A robot arm's elbow turns on two angular contact bearings, 30 × 42 × 7 mm, sold as a matched back-to-back pair with a set preload. They are mounted apart to resist tilting. Design the ring that goes between their inner rings.

1. The bearings' facing sides are 7 mm apart.
2. The shaft is 30 mm in diameter.
3. The inner rings' faces end at 34.2 mm diameter. Seals follow, then the outer rings from 37.8 mm, which turn relative to this piece.
4. A separate ring keeps the outer rings apart. The two must be equal in length, or the preload changes.
5. The inner rings are clamped with up to 8 kN. The arm tilts the joint with about 7 N m.
6. Clean-room air, no loose coating. 300 pieces a year.

Length is what matters here: a few micrometres' difference from the outer ring would tighten or slacken the pair. I turn the spacer from 303 stainless bar and grind it to 7 mm in one load with its partner, and the two stay together from then on. Stainless only needs passivating, which leaves the ground faces at size. Anodised aluminium would grow by its coating.

The bore is 30.1 mm, so the ring slides over the shaft and leaves the centring to the bearings. The outside is 33.5 mm, inside the 34.2 mm edge of the inner rings, so it can't press on a seal.

That leaves a wall of 1.7 mm and 170 mm² of face. At 8 kN the stress is 47 MPa, low enough for the length to stay put. The ends are plain, with full faces.

The part in CadQuery (millimetres):

```python
"""Inner spacer."""

import cadquery as cq

ELBOW_BEARING = (30, 42, 7, 34.2, 37.8)
ELBOW_BEARING_Z = (24, 38)  # back to back; both spacers are ground together to one length, so the pair keeps the preload that it is sold with
BORE, OUTSIDE = 30.1, 33.5
LOW, HIGH = ELBOW_BEARING_Z[0] + ELBOW_BEARING[2], ELBOW_BEARING_Z[1]

result = (
    cq.Workplane("XY", origin=(0, 0, LOW))
    .circle(OUTSIDE / 2)
    .circle(BORE / 2)
    .extrude(HIGH - LOW)
)
```
